- Stands under one leg of the runway for a travelling gantry and fixes it to the floor.
- The leg is an I-section welded on upright: flanges 180 mm wide in x, 230 mm apart over their outer faces in y. Datum: its middle.
- The runway beam above is also 180 mm wide and hides the floor directly under it from a tool that comes from above.
- Load: 8 kN down, and 0.9 kN along y at 1,350 mm height when the gantry accelerates, in either direction.
- The floor is 200 mm of concrete, up to 10 mm out of level. All legs must end at the same height.
- Number: 120 a year.

Tipping sizes this plate. The gantry's push makes 0.9 x 1.35 = 1.2 kN m along y. With anchors on the middle line and the plate's edge 145 mm away, that pulls with 8.4 kN, or 4.2 kN on each of two M16 anchors, before any weight is counted. Both directions are alike, because the anchors lie at y = 0.

They sit at x = ±120. That is 30 mm outside the leg and the beam above, so a drill and a socket come straight down on them. The plate becomes 300 x 290 mm and leaves a ledge round the leg for its weld.

Four M16 jacking bolts near the corners, at x = ±120 and y = ±110, set the height and take out the floor's slope. Grout then fills the gap and carries the weight. At 20 mm the plate gives these bolts more than a diameter of thread. It is laser-cut from S235, drilled and tapped after welding, and painted.

The model, in CadQuery:

```python
"""Leg foot."""

import cadquery as cq

CLEAR = {3: 3.4, 4: 4.5, 5: 5.5, 6: 6.6, 8: 9, 10: 11, 12: 13.5, 16: 17.5, 20: 22}  # ISO 273, medium


def grid(us, vs):
    return [(u, v) for u in us for v in vs]


def both(size):
    return (-size, size)


FLOOR_T = 20  # every plate that lies on the floor
LEG_ANCHORS = grid(both(120), (0,))
LEG_JACKS = grid(both(120), both(110))

result = (
    cq.Workplane("XY")
    .box(300, 290, FLOOR_T)
    .edges("|Z")
    .fillet(10)
    .faces(">Z")
    .workplane(origin=(0, 0, 0))
    .pushPoints(LEG_ANCHORS)
    .hole(CLEAR[16])
    .faces(">Z")
    .workplane(origin=(0, 0, 0))
    .pushPoints(LEG_JACKS)
    .hole(16)
)
```
